A gantry's beam runs on two linear modules, one on each of two welded steel arms 840 mm apart. A cross tube welded between the arms makes them one frame. This part lies between arm and module, and must let the two modules be set level and parallel although the arms distort in welding. The arm's top is 60 mm wide with 5 mm corner radii. Measured from the module's front end, the module is 50 mm wide and 880 long with a flat underside, and a 62 mm end block continues it at each end. Clamping plates 70 long and 5 thick lie against both its flanks, centred at 70 and 750 mm; each has one 5.5 mm hole, 6 mm below the module's underside. On one module a belt case lies against the outer flank at the rear; it reaches 18 mm ahead of the module's rear end and 11 mm below its underside. The moving beam loads one module with up to 150 N. We need 120 a year, for indoor use.

The seat has to be true after welding, so I weld on a plain bar and machine it afterwards. It is S235 flat bar, 15 mm thick, which welds to the arm, sawn to 910 mm. On the welded arms both tops are milled in one setting, down to about 12 mm, and the notches for the clamping plates with them. Nowhere may the bar end up under 11.5 mm, because the belt case reaches 11 mm below the module and must clear the arm. The tops set the modules level, and the notches set them parallel.

The bar is 55 mm wide. Its edges reach over the arm's corner radii and leave a groove for the weld. It also stands 2.5 mm past the module on each side, and four notches take that away where the clamping plates go, so that they bear on module and seat together. The notches are 76 mm long for 70 mm plates, which keeps the cutter's 2.5 mm corner radii clear of the plate ends.

Each notch has an M5 thread, 10 deep. It is drilled after the milling, 6 mm below the milled top, where it meets the plate's hole. At 12 mm thickness that leaves 3.5 mm of steel above and below the screw. The bar runs 50 mm under the front end block and stops 20 mm short of the module's rear end, which keeps it clear of the belt case.

The part in build123d (millimetres):

```python
"""Module seat. Top and notches of both seats are milled on the welded arms, and so set the two modules level and parallel.

y runs to the rear from the bar's front end, which lies 50 ahead of the module's front end; z = 0 is the arm's top.
SEAT_Y and SIDE_PLATES count from a datum of the whole machine, 250 ahead of the bar.
"""

from build123d import *

X, Y, Z = Vector(1, 0, 0), Vector(0, 1, 0), Vector(0, 0, 1)
CUT = Mode.SUBTRACT
PITCH = {3: 0.5, 4: 0.7, 5: 0.8, 6: 1, 8: 1.25, 10: 1.5, 12: 1.75, 16: 2}
CORE = {3: 2.5, 4: 3.3, 5: 4.2, 6: 5, 8: 6.8, 10: 8.5, 12: 10.2}
SEAT_Y, SEAT_L, SEAT_W, SEAT_T = 250, 910, 55, 12
MOD_W = 50
MOD_SIDE = MOD_W / 2
SIDE_PLATES = (370, 1050)
SIDE_PLATE = (70, 31, 5)
SEAT_NOTCH = (10, SIDE_PLATE[0] + 6, 2.5)  # width, length and corner radius
SEAT_NOTCHES = [(s * (MOD_SIDE + SEAT_NOTCH[0] / 2), y - SEAT_Y) for s in (-1, 1) for y in SIDE_PLATES]


def frame(at=(0, 0, 0), z=Z, x=None):
    """A place whose own z and x point the given ways."""
    return Location(Plane(at, x_dir=x or (X if abs(Vector(z).X) < 0.9 else Y), z_dir=z))


def block(x0, x1, y0, y1, z0, z1, mode=Mode.ADD):
    with Locations(((x0 + x1) / 2, (y0 + y1) / 2, (z0 + z1) / 2)):
        Box(abs(x1 - x0), abs(y1 - y0), abs(z1 - z0), mode=mode)


def pins(points, along, d, length, mode=Mode.ADD):
    with Locations(*[frame(p, along) for p in points]):
        Cylinder(d / 2, length, align=(Align.CENTER, Align.CENTER, Align.MIN), mode=mode)


def holes(points, along, d, depth):
    pins(points, along, d, depth, CUT)


def tapped(points, along, size, depth, blind=False):
    """Tapped holes; a blind one is drilled three pitches deeper."""
    holes(points, along, size, depth)
    if blind:
        holes(points, along, CORE[size], depth + 3 * PITCH[size])


with BuildPart() as bar:
    block(-SEAT_W / 2, SEAT_W / 2, 0, SEAT_L, 0, SEAT_T)
    with BuildSketch():
        with Locations(*SEAT_NOTCHES):
            RectangleRounded(*SEAT_NOTCH)
    extrude(amount=SEAT_T, mode=CUT)
    for s in (-1, 1):
        tapped([(s * MOD_SIDE, y - SEAT_Y, SEAT_T / 2) for y in SIDE_PLATES], -s * X, 5, 10, blind=True)

result = bar.part
```
